Each corner of a folded base in 1.9 mm steel sheet needs a part that takes the foot's M6 screw and ties the end wall to the side flange, which are not joined there. Taking the base's outer corner as datum, the end wall's inner face is 1.9 in, the side wall's bend ends 3.8 in, and the foot's axis is 25 from both outer faces. The part lies on top of the flange, which is 40 wide and has a 6.6 hole for the screw. The unit weighs about 36 kg and may rock on two feet, which puts 180 N on one. With four to a machine, 800 are needed a year.

The flange alone can't hold the foot: 1.9 mm of sheet gives an M6 thread less than two pitches. A separate plate of S235, 4.76 thick, gives nearly five, and it welds readily to the base.

It is laser cut as a 50 mm square with the far corner cut off by 20 and the corners rounded by 2. One edge lies along the end wall and the face lies on the flange, so fillet welds to both close the open corner. The other edge starts where the side wall's bend ends, so the plate sits flat.

The thread is 21.2 and 23.1 from the plate's own corner, which puts it 25 from both outer faces. It is drilled and tapped in a jig before welding. The blank is flat and symmetrical through its thickness, so turning it over serves left and right corners.

CAD program (CadQuery, mm):

```python
"""Foot gusset. Welded into a corner of the housing, it ties end wall and flange together and carries the foot's thread. It is drawn from its own square corner, at half its thickness; this lies 3.8 in from the side wall's outer face along x and 1.9 in from the end wall's along y."""

import cadquery as cq

THICK = 1.9
BASE_FOOT = (38, 32, 20, 6, 5.6)
FOOT_INSET = 25
GUSSET, GUSSET_T, GUSSET_CHAMFER, GUSSET_R = 50, 4.76, 20, 2
GUSSET_THREAD = (FOOT_INSET - 2 * THICK, FOOT_INSET - THICK)

gusset = (
    cq.Workplane("XY")
    .box(GUSSET, GUSSET, GUSSET_T, centered=(False, False, True))
    .edges("|Z").edges(">(1,1,0)").chamfer(GUSSET_CHAMFER)
    .edges("|Z").fillet(GUSSET_R)
    .faces(">Z").workplane(origin=(0, 0, 0))
    .pushPoints([GUSSET_THREAD])
    .hole(BASE_FOOT[3])  # tapped
)

result = gusset
```
